Close the top of the robot's tower. Its four walls are 2 mm aluminium sheet and will be cut to follow your line. Heights are from the ground; y runs to the rear from the middle of the robot.

Side walls, inside: 199.8 mm from the centre at z 925 and 195.3 at z 1,055. Front wall, inside: y -194 at z 925. Rear wall, inside: y 380, with a service cover that reaches up to z 964. The upright corners between the walls are rounded, R26 inside.

A camera pedestal comes down to z 926 between y -181 and 15; the lamp on its back reaches to y 45, at z 940 and above. Its mast, 60 x 40 with R6 corners, passes through at y -75; a rubber wiper will seal it. An aerial with a 16 mm stud and an 80 mm foot needs a place behind the pedestal.

Rain must run off the rear part. 60 a year.

Two neighbours contradict each other: the pedestal wants the roof below z 926, the service cover wants the rear wall above 964. So the roof has a step. It lies flat at 925 under the pedestal, rises from y 119 to 1,055, and from y 190 falls to the rear at 15 degrees, which sheds rain and still meets the rear wall at about 1,004.

It is a single strip of 2 mm 5052, the walls' own metal, so it can be welded to them. The foot of the step is rolled to R36; the upper corners are folded. The edges stop 0.1 mm short of the side walls, close enough for a seam weld.

The mast's opening is 64 x 44, which leaves 2 mm all round for the wiper to cover. The aerial has a 16.5 mm hole on the sloping part.

The model, in CadQuery:

```python
"""Roof."""

import math
import cadquery as cq

SKIN = 2
TOWER_HALF, TOWER_FRONT, TOWER_BACK, TOWER_R, TOWER_Z = 214, -283, 382, 28, 576
FRONT_LEAN, FLANK_LEAN = 14, 2
BROW_Z, ROOF_Z, RISER_Y, RISER_R, RIDGE_Y, ROOF_FALL = 925, 1055, (119, 131), 36, 190, 15
AERIAL_AT, AERIAL_HOLE = 135, 16.5  # its place is measured down the roof's fall
LIFT_Y = -75
MAST = (60, 40)
MAST_R = 6


def tan(degrees):
    return math.tan(math.radians(degrees))


def flank_x(z, inset=0):
    return TOWER_HALF - (z - TOWER_Z) * tan(FLANK_LEAN) - inset / math.cos(math.radians(FLANK_LEAN))


def tower_form(inset=0, front_inset=0):
    """The tower's outside, carried up past the roof; with insets, the room within its walls."""
    top = ROOF_Z + 10
    front_y = lambda z: TOWER_FRONT + (z - TOWER_Z) * tan(FRONT_LEAN) + front_inset / math.cos(math.radians(FRONT_LEAN))
    low_x, top_x = flank_x(TOWER_Z, inset), flank_x(top, inset)
    side = (
        cq.Workplane("YZ")
        .polyline([(front_y(TOWER_Z), TOWER_Z), (TOWER_BACK + 1, TOWER_Z), (TOWER_BACK + 1, top), (front_y(top), top)])
        .close()
        .extrude(TOWER_HALF + 1, both=True)
    )
    return (
        cq.Workplane("XZ", origin=(0, TOWER_BACK - inset, 0))
        .polyline([(-low_x, TOWER_Z), (low_x, TOWER_Z), (top_x, top), (-top_x, top)])
        .close()
        .extrude(TOWER_BACK - inset - (TOWER_FRONT - 1))
        .intersect(side)
        .edges()
        .filter(lambda edge: abs(edge.tangentAt(0).z) > 0.5)
        .fillet(TOWER_R - inset)
    )


AHEAD, BEHIND = TOWER_FRONT - 20, TOWER_BACK + 20
ROOF_LINE = [(AHEAD, BROW_Z), (RISER_Y[0], BROW_Z), (RISER_Y[1], ROOF_Z), (RIDGE_Y, ROOF_Z), (BEHIND, ROOF_Z - (BEHIND - RIDGE_Y) * tan(ROOF_FALL))]
SKY_LINE = [*ROOF_LINE, (BEHIND, ROOF_Z + 50), (AHEAD, ROOF_Z + 50)]
BEND_RADII = (RISER_R, 2 * SKIN, 2 * SKIN)


def inlay(line):
    """Sheet along a side line of the tower, trimmed to lie between its walls for welding."""
    air = cq.Workplane("YZ").polyline(line).close().extrude(TOWER_HALF + 1, both=True)
    for (y, z), radius in zip(ROOF_LINE[1:4], BEND_RADII):
        air = air.edges(cq.selectors.NearestToPointSelector((0, y, z))).fillet(radius)
    room = tower_form(SKIN + 0.1, SKIN + 0.55)
    # only the roof's own faces look downwards out of the air above it
    faces = room.intersect(air).faces().filter(lambda face: face.normalAt().z < -0.05).vals()
    first, *others = [face.thicken(SKIN) for face in faces]
    return cq.Workplane(obj=first.fuse(*others).clean())


mast_opening = (
    cq.Workplane("XY", origin=(0, LIFT_Y, BROW_Z))
    .rect(MAST[0] + 4, MAST[1] + 4)
    .extrude(-SKIN)
    .edges("|Z")
    .fillet(MAST_R + 2)
)

aerial_hole = (
    cq.Workplane(cq.Plane(origin=(0, RIDGE_Y, ROOF_Z), xDir=(1, 0, 0), normal=(0, tan(ROOF_FALL), 1)))
    .center(0, AERIAL_AT)
    .circle(AERIAL_HOLE / 2)
    .extrude(-SKIN)
)

result = inlay(SKY_LINE).cut(mast_opening).cut(aerial_hole)
```
